- Carries one arm of a clamping gripper out from its slide.
- Datum: the face where the arm bolts on, at the bar's axis; distances run inward.
- Arm: one M16 screw on the axis, and two 4 mm dowels; seen from the arm, one is 9.5 mm right and 9.5 mm up, the other 9.5 mm left and 9.5 mm down.
- Slide carrier: stands on top from 271 to 359 mm, 15.9 mm above the axis. M8 screws at 280 and 349, 6 mm dowels at 297 and 327.
- The bar runs in a duct 36 mm wide with its floor 19.5 mm below the axis. A wiper at 411 to 421 mm must stay filled when the bar moves 72 mm outward.
- Load: 633 N outward on the arm, 460 mm below the axis.
- Chips about; every kilogram counts.
- 40 a year.

The arm puts 291 N m into the bar. A tube would need a welded end to take the arm's screw, right where the moment is full. A solid bar takes the M16 thread directly, 38 mm deep, and has no weld.

Solid steel would weigh nearly three times as much, so it is 7075 aluminium, 31.75 mm square, sawn from stock and anodised. The M8 holes are the weakest place: (31.75 - 8) x 31.75² / 6 = 3,990 mm³, so 73 MPa. They enter from the top, which clamping puts in compression.

The wiper asks for at least 493 mm, and nothing else uses the tail, so the bar is 500 mm long; another 100 mm, even bored out, would add 145 g for nothing. Everything inward of the carrier is unloaded, so a 25 mm bore, 122 mm deep, takes 0.17 kg out of the tail. It stops short of the inner M8 screw.

CAD program (build123d, mm):

```python
"""Slide bar. It stands on its tail end at z = 0, with the arm's face at z = 500 and the bar's top toward +y.

BAR_SCREWS, BAR_DOWELS, BAR_END and ARM_X count outward from the gripper's middle, 455 inward of the arm's face.
"""

from typing import NamedTuple
from build123d import *

BAR_SCREWS = (106, 175)
BAR_DOWELS = (128, 158)
BAR, BAR_R, BAR_END = 31.75, 1, -45  # the tail still fills the wiper with the bar 72 outward
TAIL_BORE, TAIL_DEPTH, ARM_THREAD, DOWEL_AT = 25, 122, 38, 9.5  # the unloaded tail is drilled out
ARM_X = 455
UP = (0, 0, 1)
DOWN = (0, 0, -1)
RIGHT = (1, 0, 0)
BACK = (0, 1, 0)
FRONT = (0, -1, 0)
COARSE = {2.5: 0.45, 3: 0.5, 4: 0.7, 5: 0.8, 6: 1, 8: 1.25, 10: 1.5, 12: 1.75, 16: 2}
STANDING = (Align.CENTER, Align.CENTER, Align.MIN)


class Drilling(NamedTuple):
    at: tuple
    along: tuple
    d: float
    depth: float
    kind: str = "plain"  # plain, tap or ream
    blind: bool = False
    pitch: float = 0
    sink: float = 0  # diameter of a 90 degree countersink

    @property
    def core(self):
        return round(self.d - {"plain": 0, "tap": self.pitch, "ream": 0.2 if self.d < 13 else 0.5}[self.kind], 1)

    @property
    def drilled(self):
        return self.depth + self.blind * {"plain": 0, "tap": 3 * self.pitch, "ream": 0.5}[self.kind]


def tap(spot, along, d, depth, blind=False, pitch=0):
    return Drilling(spot, along, d, depth, "tap", blind, pitch or COARSE[d])


def at(spot, z=UP, x=None):
    return Plane(origin=spot, x_dir=x or (RIGHT if abs(z[0]) < 0.5 else UP if abs(z[2]) < 1e-6 else BACK), z_dir=z).location


def rod(d, length, spot=(0, 0, 0), along=UP, mode=Mode.ADD):
    with Locations(at(spot, along)):
        Cylinder(d / 2, length, align=STANDING, mode=mode)


def bore(d, length, spot=(0, 0, 0), along=UP):
    rod(d, length, spot, along, Mode.SUBTRACT)


def drill(holes):
    for h in holes:
        spot, way = Vector(h.at), Vector(h.along)
        bore(h.d, h.depth + 0.5, spot - way * 0.5, h.along)
        if h.blind:
            bore(h.core, h.drilled, spot, h.along)
            with Locations(at(spot + way * h.drilled, h.along)):
                Cone(h.core / 2, 0, 0.3 * h.core, align=STANDING, mode=Mode.SUBTRACT)
        if h.sink:
            with Locations(at(spot, h.along)):
                Cone(h.sink / 2, 0, h.sink / 2, align=STANDING, mode=Mode.SUBTRACT)


def outline(points, plane=Plane.XY):
    """A closed figure; a third number rounds that corner."""
    with BuildSketch() as figure:
        with BuildLine():
            Polyline([p[:2] for p in points], close=True)
        make_face()
        for p in points:
            if len(p) > 2:
                fillet(figure.vertices().sort_by_distance((*p[:2], 0))[0], p[2])
    return plane * figure.sketch


def rounded(w, h, r, z0, z1, mode=Mode.ADD):
    extrude(outline([(-w / 2, -h / 2, r), (w / 2, -h / 2, r), (w / 2, h / 2, r), (-w / 2, h / 2, r)], Plane.XY.offset(z0)), z1 - z0, UP, mode=mode)


BAR_L = ARM_X - BAR_END
BAR_TOP_HOLES = [*(tap((0, BAR / 2, x - BAR_END), FRONT, 8, 18, True) for x in BAR_SCREWS), *(Drilling((0, BAR / 2, x - BAR_END), FRONT, 6, 8, "ream", True) for x in BAR_DOWELS)]
BAR_END_HOLES = [tap((0, 0, BAR_L), DOWN, 16, ARM_THREAD, True), *(Drilling((s * DOWEL_AT, s * DOWEL_AT, BAR_L), DOWN, 4, 7, "ream", True) for s in (1, -1)), Drilling((0, 0, 0), UP, TAIL_BORE, TAIL_DEPTH, blind=True)]
w = BAR
h = BAR
t = BAR_L
r = BAR_R
holes = BAR_TOP_HOLES + BAR_END_HOLES

with BuildPart() as plate:
    rounded(w, h, r, 0, t)
    drill(holes)

result = plate.part
```
